- Pale head of a bird-shaped toy quadcopter, lying on its dark upper shell. It shows the pilot which end is the front.
- 100,000 a year; the colour must not rub off.
- Datum: floor, midway between the rotors, nose at -y; mm.
- The shell below is a double-curved dome: top at z 22, half width 18.3 at y -20, nose at y -37.5.
- It offers three vertical holes of 1.8 at (0, 11), (-11.5, -19) and (11.5, -19). Their undersides, reachable before the body is closed, lie at z 19.6, 17.8 and 17.8.
- Two eyes are sunk into the shell outside a line from (±14.1, -29.8) to (±7.5, -37.4); they stay uncovered.
- Lights under the shell's roof must glow through. The dark roof has a window for them, from y -30 to y 8 and up to about 24 wide, which the hood must cover.
- Loads: handling and light knocks only.

Colour that cannot rub off means colour in the material, so the hood is its own moulding in white ABS. At about 1 mm thick it lets the lights glow through.

Its inner face follows the dome with a gap of 0.03 mm, and its outer face runs parallel to it. The plan is a kite: tip at y 19, corners near y -18.6, and a brow that curves in to leave both eyes free.

Three 1.6 mm pegs drop through the 1.8 mm holes. They are moulded longer and then formed hot into heads 2.8 mm wide and 0.8 mm high, which overlap each hole by 0.5 mm all round. Staking needs no screws or glue, and no fastener shows outside. The pegs are thicker than the wall they stand on, so a faint sink mark may show above each; a fine texture on the outer face hides it. The price is that the hood does not come off again without breaking the heads.

The model, in CadQuery:

```python
"""Hood."""

import math
import cadquery as cq

SEAM = 11.5  # joint face of the upper and lower shells
WALL = 1
HULL = (
    (-37.5, 6.8, 4.8, 13.5, 13.8, 4.4, 9.6, 9.4),
    (-35.5, 11.4, 6.9, 16.0, 16.6, 7.0, 7.0, 6.6),
    (-32.5, 14.9, 8.5, 17.9, 18.7, 9.0, 4.6, 4.1),
    (-28.0, 17.3, 9.9, 19.2, 20.2, 10.3, 2.4, 1.8),
    (-20.0, 18.3, 11.2, 20.2, 21.5, 11.0, 0.9, 0.3),
    (-9.0, 18.1, 11.3, 20.4, 22.0, 11.1, 0.5, 0.0),
    (4.0, 17.4, 9.6, 20.3, 22.0, 11.0, 0.5, 0.0),
    (15.0, 16.4, 7.5, 19.7, 21.4, 10.4, 0.9, 0.3),
    (23.0, 15.1, 5.9, 19.0, 20.5, 9.3, 2.0, 1.4),
    (28.5, 13.5, 4.7, 18.3, 19.6, 7.9, 3.6, 3.0),
    (34.0, 10.7, 3.4, 17.3, 18.3, 5.9, 5.6, 5.1),
    (40.0, 6.4, 2.0, 15.7, 16.3, 3.4, 8.0, 7.7),
    (44.5, 2.7, 0.9, 13.9, 14.2, 1.3, 9.9, 9.7),
    (46.0, 1.1, 0.4, 12.8, 13.0, 0.5, 10.6, 10.5),
)
NOSE_Y, TAIL_Y = HULL[0][0], HULL[-1][0]
HOOD_TIP, HOOD_CORNER = (0, 19), (18.7, -18.6)
HOOD_BROW = [HOOD_CORNER, (15.9, -26), (12, -32.2), (7, -37.4), (5.4, -38.8)]
HOOD_SKIRT = [(-27, 15.8), (-37, 12.6)]  # lower edge, y and z
HOOD_GAP = 0.03
HOOD_PEGS = [(0, 11, 19.6), (-11.5, -19, 17.8), (11.5, -19, 17.8)]  # where their heads bear
PEG_D = 1.6
STAKE_D = 2.8
STAKE_H = 0.8


def curve(rows, column):
    """A cubic spline through one column of a table, as a function of the first."""
    xs, vs = [r[0] for r in rows], [r[column] for r in rows]
    steps = [b - a for a, b in zip(xs, xs[1:])]
    rates = [(b - a) / step for a, b, step in zip(vs, vs[1:], steps)]
    slopes = [*rates, rates[-1]]
    for _ in range(20):
        slopes[0], slopes[-1] = 2 * rates[0] - slopes[1], 2 * rates[-1] - slopes[-2]
        for k in range(1, len(steps)):
            before, after = steps[k - 1], steps[k]
            slopes[k] = (after * (3 * rates[k - 1] - slopes[k - 1]) + before * (3 * rates[k] - slopes[k + 1])) / (2 * (before + after))

    def value(x):
        x = min(max(x, xs[0]), xs[-1])
        k = min(sum(a <= x for a in xs), len(xs) - 1) - 1
        step = steps[k]
        t = (x - xs[k]) / step
        return (1 - t) ** 2 * ((1 + 2 * t) * vs[k] + t * step * slopes[k]) + t * t * ((3 - 2 * t) * vs[k + 1] + (t - 1) * step * slopes[k + 1])

    return value


def inside(line, y, inset):
    """The curve that runs parallel to a hull line, so far inside it."""
    reach = [line(y + inset * math.sin(t)) - inset * math.cos(t) for t in (math.radians(a) for a in range(-90, 91, 2))]
    return min(reach) if inset > 0 else max(reach)


def hull_section(y, inset):
    """Across the canopy: two facets at the spine and two round flanks, which run on past the seam."""
    half = inside(curve(HULL, 1), y, inset)
    crease_x = inside(curve(HULL, 2), y, 0.45 * inset)
    crease_z = inside(curve(HULL, 3), y, 0.94 * inset)
    spine_z = inside(curve(HULL, 4), y, inset)
    rim_z = SEAM - 0.3
    rise, run = crease_z - rim_z, half - crease_x
    ridge = 0.45 * min(max((y + 15) / 30, 0), 1)  # the spine's edge fades toward the nose
    flank = [(half, rim_z), (half - 0.03 * abs(rise), rim_z + 0.52 * rise), (half - 0.3 * run, rim_z + 0.66 * rise), (crease_x, crease_z)]
    facet = [(crease_x, crease_z), (crease_x / 2, spine_z + ridge * (crease_z - spine_z)), (0, spine_z)]
    edges = [
        cq.Edge.makeBezier([cq.Vector(side * x, y, z) for x, z in points[::side]])
        for side, points in ((1, flank), (1, facet), (-1, facet), (-1, flank))
    ]
    rim = cq.Edge.makeLine(cq.Vector(-half, y, rim_z), cq.Vector(half, y, rim_z))
    return cq.Wire.assembleEdges([*edges, rim])


def hull(inset):
    start, end, count = NOSE_Y + inset, TAIL_Y - inset, 26
    spread = [0.25 * k / count + 0.375 * (1 - math.cos(math.pi * k / count)) for k in range(count + 1)]
    return cq.Workplane(obj=cq.Solid.makeLoft([hull_section(start + (end - start) * s, inset) for s in spread]))


def below_hood():
    """All that lies under the hood's lower edge."""
    (_, high), (_, low) = HOOD_SKIRT
    return (
        cq.Workplane("YZ")
        .polyline([(60, 0), (60, high), *HOOD_SKIRT, (-60, low), (-60, 0)])
        .close()
        .extrude(50, both=True)
    )


def make_hood():
    peg = (
        cq.Workplane("XZ")
        .polyline([
            (0, -STAKE_H),
            (STAKE_D / 2 - 0.3, -STAKE_H),
            (STAKE_D / 2, 0),
            (PEG_D / 2, 0),
            (PEG_D / 2, 8),
            (0, 8),
        ])
        .close()
        .revolve(360, (0, 0, 0), (0, 1, 0))
    )
    kite = (
        cq.Workplane("XY", origin=(0, 0, SEAM))
        .moveTo(*HOOD_TIP)
        .lineTo(*HOOD_CORNER)
        .spline(HOOD_BROW[1:], includeCurrent=True)
        .lineTo(0, HOOD_BROW[-1][1])
        .mirrorY()
        .extrude(15)
        .edges("|Z").edges(">Y").fillet(0.6)
        .edges("|Z").edges(">X or <X").fillet(2)
    )
    hood = kite.cut(below_hood()).intersect(hull(-WALL)).cut(hull(-HOOD_GAP))
    core = hull(-WALL / 2)
    for place in HOOD_PEGS:
        hood = hood.union(peg.translate(place).intersect(core))
    return hood


result = make_hood()
```
